The nose of a quadcopter takes the knocks in a bad landing. Its floor there is a 3 mm plate with two posts on top, and it needs reinforcing from below.

Requirements:
- Lie flat under the floor, held by the two M3 x 10 screws that go up into the posts. Taking the midpoint between the screws as datum, they are at x = ±15.5 mm.
- Leave at least 4.5 mm of each screw in its post.
- Give full support to the 5.7 mm screw heads.
- Tie the two screws together and back up the floor's tip, which reaches 14 mm ahead of the datum. Stay within 16 mm, clear of the camera's view.
- Add as little mass as possible; survive wet grass.
- 3,000 a year.

Screw length limits the thickness: 10 mm less the 3 mm floor and 4.5 mm in the post leaves 2.5 mm. I use 2 mm phenolic laminate, which leaves 5 mm of thread engaged. The two plates aren't bonded, so their stiffnesses simply add: 3³ + 2³ against 3³, a gain of 30 % where both are whole.

It is routed from sheet. The outline spans both screws and runs forward to the floor's tip, about 14 mm ahead, so a blow from the front meets both layers. The screw axes are more than 4 mm from any edge, and each head bears on its full circle.

Between the screws I cut two windows with a 3 mm rib left in the middle. They save only about a quarter of a gram. Their corners have 1.2 mm radii, which a small router bit can follow.

The part in CadQuery (millimetres):

```python
"""Nose doubler."""

import cadquery as cq

DOUBLER_T = 2
M3_CLEAR = 3.2
NOSE_POST = (15.5, 88)


def pair(point):
    return [point, (-point[0], point[1])]


def left_and_right(half):
    """The corners of a right half, then their images across x = 0."""
    return half + [(-x, y, r) for x, y, r in reversed(half) if x]


NOSE_TIP = [(17.5, 8.5, 20), (11, 15, 2.5), (6.5, 11.5, 2), (0, 12.5, 15)]
NOSE_DOUBLER_OUTLINE = left_and_right([(0, -2.5, 2), (14, -8.5, 2.5), (20.5, -1.5, 4)] + NOSE_TIP)
NOSE_DOUBLER_WINDOW = [(1.5, 0.5, 1.2), (10, -3, 1.2), (5, 7.5, 1.2), (1.5, 8.5, 1.2)]


def outline(corners):
    """The face inside a table of corners."""
    points = [c[:2] for c in corners]
    sketch = cq.Sketch().polygon(points + points[:1])
    for x, y, r in corners:
        corner = cq.selectors.NearestToPointSelector((x, y, 0))
        sketch = sketch.reset().vertices(corner).fillet(r)
    return sketch.reset()


window = cq.Workplane("XY").placeSketch(outline(NOSE_DOUBLER_WINDOW)).extrude(DOUBLER_T)

plate = (
    cq.Workplane("XY")
    .placeSketch(outline(NOSE_DOUBLER_OUTLINE))
    .extrude(DOUBLER_T)
    .cut(window)
    .cut(window.mirror("YZ"))
    .faces(">Z")
    .workplane(origin=(0, 0, 0))
    .pushPoints(pair((NOSE_POST[0], 0)))
    .hole(M3_CLEAR)
)

result = plate
```
